Carry a small driven wheel and its gear on two plain bushes. Along the axle, z = 0 is the gear case's wheel-side face.

- Plastic wheel hub, moulded round the axle from z 5 to 21.5. The mould must be able to centre the axle at the hub's front face.
- Front bush: 5 mm bore, z −2.4 to 2.6, with a 0.5 mm thrust washer behind it.
- Gear: 3.94 mm bore, z −13.9 to −3.15. It must turn with the axle and not creep either way.
- Rear bush: 3 mm bore, z −20.7 to −16.7, with a 0.5 mm thrust washer in front. The housing is closed at z −21.

The wheel presses with 20 N at z 11.5. The gear adds up to 58 N at z −7.8 while passing 0.69 N·m. Speed is 151 rpm, on damp floors. Yearly need: 200,000.

Damp floors call for stainless steel, here 304. At 200,000 a year, cold heading from wire wastes far less than turning. Knurls for the hub and gear and the clip groove are then rolled, and the journal is ground. A plain axle can't be trusted to turn with the hub and gear, so both seats have straight knurls at 0.5 mm pitch. The hub's runs from z 11 to 17 with crests at 5.16 mm, and is moulded in. The gear's runs from z −13.5 to −4.5 with crests at 4.2 mm, which cut their own splines in the 3.94 mm bore. Grinding stops at z 9, so that the hub's knurl keeps its crests.

The diameters step down toward the rear, so the gear and both washers go on from one end. The 4.96 mm journal leaves 0.04 mm of play in its bush. Its shoulder at z −3.15 stops the gear on its 4 mm seat, and a 3.2 mm groove takes a clip behind the gear. A 2.96 mm tail runs in the rear bush, and its shoulder at z −16 bears on the washer with 0.2 mm of play.

At the front a 2 mm tip reaches z 21.7, just through the hub's face, where the mould can hold it. With both loads added, the gear seat, 3.8 mm across the bottoms of its knurl, sees about 400 N·mm / 5.4 mm³ = 74 MPa in bending and up to 690 / 10.8 = 64 MPa in torsion, together 133 MPa, still under this steel's yield of about 205 MPa.

The model, in CadQuery:

```python
"""Axle."""

import cadquery as cq

LEAD_IN = 0.3
TYRE_W = 20
TYRE_MID = 11.5
HUB_FRONT = TYRE_MID + TYRE_W / 2
WHEEL_BUSH, TAIL_BUSH = (5, 9, 5), (3, 6, 4)  # ISO 2795: bore, outside, length
JOURNAL_PLAY = 0.04
AXLE_D, TAIL_D = WHEEL_BUSH[0] - JOURNAL_PLAY, TAIL_BUSH[0] - JOURNAL_PLAY
TIP_D, TIP_END = 2, HUB_FRONT + 0.2  # locates the axle in the hub's mould
AXLE_HEAD = 19
AXLE_SHOULDER, AXLE_END = -16, -20.3
GEAR_SEAT_D = 4
GEAR_SEAT_EDGE = 0.2
CLIP_GROOVE_D, CLIP_GROOVE_W, CLIP_GROOVE_Z = 3.2, 0.65, -14.65  # for DIN 6799 3.2
OUTPUT_HUB = (-13.9, -3.15)
HUB_KNURL, GEAR_KNURL = (11, 17, 31), (-13.5, -4.5, 25)  # straight: from, to, and as many grooves as give a pitch of 0.5; the journal is ground only to z 9
KNURL_RISE = 0.1  # of the rolled crests; the grooves sink as far

seat, tail, groove = GEAR_SEAT_D / 2, TAIL_D / 2, CLIP_GROOVE_D / 2
axle = (
    cq.Workplane("XZ")
    .polyline([
        (0, AXLE_END), (tail - LEAD_IN, AXLE_END), (tail, AXLE_END + LEAD_IN), (tail, AXLE_SHOULDER),
        (seat - GEAR_SEAT_EDGE, AXLE_SHOULDER), (seat, AXLE_SHOULDER + GEAR_SEAT_EDGE),
        (seat, CLIP_GROOVE_Z), (groove, CLIP_GROOVE_Z), (groove, CLIP_GROOVE_Z + CLIP_GROOVE_W), (seat, CLIP_GROOVE_Z + CLIP_GROOVE_W),
        (seat, OUTPUT_HUB[1]), (AXLE_D / 2, OUTPUT_HUB[1]), (AXLE_D / 2, AXLE_HEAD),
        (TIP_D / 2, AXLE_HEAD), (TIP_D / 2, HUB_FRONT), (TIP_D / 2 - (TIP_END - HUB_FRONT), TIP_END), (0, TIP_END),
    ])
    .close()
    .revolve(360, (0, 0), (0, 1))
)

# Knurls that turn the hub and the gear
for (start, end, count), r in ((HUB_KNURL, AXLE_D / 2), (GEAR_KNURL, seat)):
    plane = cq.Workplane("XY", origin=(0, 0, start))
    crests = plane.circle(r + KNURL_RISE).extrude(end - start)
    notch = cq.Workplane("XY").polyline([(0, 0), (0.25, -0.25), (0.25, 0.25)]).close().extrude(end - start).val()
    notches = plane.polarArray(r - KNURL_RISE, 0, 360, count).eachpoint(
        lambda loc: notch.moved(loc), useLocalCoordinates=True
    )
    axle = axle.union(crests).cut(notches)

result = axle
```
